Two posts at the front of a quadcopter frame hold the camera cage's rails above the centre plate. We need 10,000 a year.

Take the post's foot as datum. It stands on a clinched M3 nut with a 6.3 mm face, and an M3 screw comes up through that nut and enters the post by 4.5 mm. The rail's flat underside lies 17 mm above the foot. A second M3 screw comes down through it and enters by 5 mm. Both screws are on the post's axis.

The lower screw is tightened to 0.6 N m, which clamps with about 1,000 N. A side cover stands 3.5 mm from the axis. The craft crashes often, so threads must survive repeated repair.

The two faces fix the length at 17 mm; diameter and thread are mine. I turn the post from 7075-T6 bar and anodise it.

A diameter of 5 mm stays 1 mm clear of the cover and leaves 1 mm of metal round the M3 thread. Clamping with 1,000 N over that ring of 12.6 mm² gives 80 MPa. The end face is smaller after its 0.3 mm chamfer, 8.1 mm², and sees 123 MPa. Both are far under a yield of about 500 MPa.

Each end is tapped 7 mm deep, so the longer screw still has 2 mm of thread ahead of it and can't bottom. The two 8.7 mm drillings meet in the middle, which leaves an open core with 3 mm of plain bore between the threads. Both ends are the same, so the post can't be fitted upside down.

The part in FreeCAD (millimetres):

```python
"""Front standoff."""

import math
import FreeCAD as App
import Part
from FreeCAD import Vector

BOTTOM_Z, BOTTOM_T = 4.5, 3
ARM_T = 5
CENTRE_T = 2
ARM_Z = BOTTOM_Z + BOTTOM_T
DECK_Z = ARM_Z + ARM_T
CENTRE_TOP = DECK_Z + CENTRE_T
POST_D = 5
PRESS_NUT_H = 1.5
POST_Z = CENTRE_TOP + PRESS_NUT_H
CAGE_RAIL_Z = 33  # the front standoffs carry the cage's rails
FRONT_POST_L = CAGE_RAIL_Z - POST_Z
POST_TAP_DEPTH, POST_DRILL_DEPTH, POST_CHAMFER = 7, 8.7, 0.3
DRILL_POINT = math.tan(math.radians(31))


def lathe_section(corners):
    """A section (radius, z) to revolve about z."""
    points = [Vector(r, 0, z) for r, z in corners]
    return Part.Face(Part.makePolygon(points + points[:1]))


def blind_thread(size, pitch, tapped, drilled):
    """The section of a tapped hole with its drill point, from z = 0 upward."""
    core = (size - pitch) / 2
    return lathe_section([(0, 0), (size / 2, 0), (size / 2, tapped), (core, tapped), (core, drilled), (0, drilled + core * DRILL_POINT)])


length = FRONT_POST_L

post = Part.makeCylinder(POST_D / 2, length)
post = post.makeChamfer(POST_CHAMFER, [e for e in post.Edges if isinstance(e.Curve, Part.Circle)])

thread = blind_thread(3, 0.5, POST_TAP_DEPTH, POST_DRILL_DEPTH).revolve(Vector(0, 0, 0), Vector(0, 0, 1), 360)
for end in (App.Placement(), App.Placement(Vector(0, 0, length), App.Rotation(Vector(1, 0, 0), 180))):
    post = post.cut(thread.transformed(end.toMatrix()))

result = post
Part.show(result)
```
